A soft robot tongue forms a trough by raising its two long edges. Under each edge lies one hinged piece, which a line lifts and the stretched skin presses flat again. Ten are needed a year, and one design should serve left and right.

- Hinge: a fixed 2.5 mm steel pin along the tongue, between two ribs 24.6 mm apart.
- Line: 0.4 mm thick, arriving at half length from an eye 3.8 mm inward of the pin's axis and 1.5 mm above it. It ends in a knot on this part and pulls with up to 15 N.
- Travel: 0 to 35° up, for 1.8 mm of line.
- Skin: its inner edge lies about 10 mm outward of the pin and can stretch to 11. It must not be cut or pinched.
- Gel may get in; no lubrication.

The piece is a bearing, a pulley and a set of ribs in one, all very small. Nylon PA12 wears well against a steel pin and a moving line, and powder printing builds the undercuts without supports.

A barrel of 7 mm diameter and 24 mm length turns on the pin with a 2.8 mm bore, leaving 0.6 mm of end play. The skin, pressing 10 mm out against the line's lever of 3 mm, adds 15 x 3/10 = 4.5 N to the line's 15 N, though not in the same direction, so the pressure on the pin is at most 19.5/(2.5 x 24) = 0.33 MPa.

Three tapered ribs, each 4 mm wide, reach 10 mm out and end in a 2.5 mm radius, so that the skin lies on something round.

The line runs in a 1 mm groove at half length. Its floor has a radius of 2.8 mm, so the line pulls at 3 mm, and at slightly more near the top of the travel, where it lifts off the floor. It drops through a 0.8 mm hole, 6 mm out, drilled after printing, and is knotted underneath. A figure-eight in this line is only about 1.3 mm thick and would slip through a 1.6 mm hole. From the barrel the floor slopes down by 8°, to 2 mm above the pin's axis at the hole, because the rib tapers too: on a level floor the taut line would stand about 0.4 mm proud there and could cut the skin. On the slope it lies 0.3 mm below the rib's surface. The groove sits exactly in the middle, so the piece turned end for end fits the other side.

The part in CadQuery (millimetres):

```python
"""Wing."""

from math import sqrt
import cadquery as cq

LEAD_IN = 0.3
CORE_T = 7
WING_BORE = 2.8
WINGS_W, WING_X, WING_L, WING_RIB, WING_END_R, WING_ANCHOR = 39, 9.5, 24, 4, 2.5, 6
TENDON_D = 0.4
GROOVE_W = 1
GROOVE_LEAN = 8  # degrees; keeps the tendon below the tapering rib's surface
EYE_D = 0.8  # drilled after printing; stops the tendon's knot, 1.3 thick
BARREL_R = 3

end, half = WINGS_W / 2 - WING_X - WING_END_R, CORE_T / 2
lean = (half - WING_END_R) / end  # sine of the ribs' taper
rise = sqrt(1 - lean ** 2)

wing = cq.Workplane("XZ").circle(half).extrude(WING_L / 2, both=True)

for k in (-1, 0, 1):  # three ribs
    rib = (
        cq.Workplane("XZ", origin=(0, k * (WING_L - WING_RIB) / 2, 0))
        .moveTo(half * lean, -half * rise)
        .lineTo(end + WING_END_R * lean, -WING_END_R * rise)
        .threePointArc((end + WING_END_R, 0), (end + WING_END_R * lean, WING_END_R * rise))
        .lineTo(half * lean, half * rise)
        .close()
        .extrude(WING_RIB / 2, both=True)
    )
    wing = wing.union(rib)

# groove for the tendon
floor_d = 2 * BARREL_R - TENDON_D
floor = (
    cq.Workplane("XZ")
    .transformed(rotate=(0, 0, -GROOVE_LEAN))
    .center(WING_ANCHOR, 0)
    .slot2D(2 * WING_ANCHOR + floor_d, floor_d)
    .extrude(GROOVE_W, both=True)
)
groove = (
    cq.Workplane("XZ")
    .center((WING_ANCHOR - half) / 2, CORE_T / 2)
    .rect(WING_ANCHOR + half, CORE_T)
    .extrude(GROOVE_W / 2, both=True)
    .cut(floor)
)
wing = wing.cut(groove)

eye = cq.Workplane("XY").center(WING_ANCHOR, 0).circle(EYE_D / 2).extrude(half, both=True)
wing = wing.cut(eye)

wing = wing.faces(">Y").workplane(origin=(0, 0, 0)).hole(WING_BORE)
wing = wing.faces("<Y or >Y").edges(cq.selectors.RadiusNthSelector(0)).chamfer(LEAD_IN)

result = wing
```
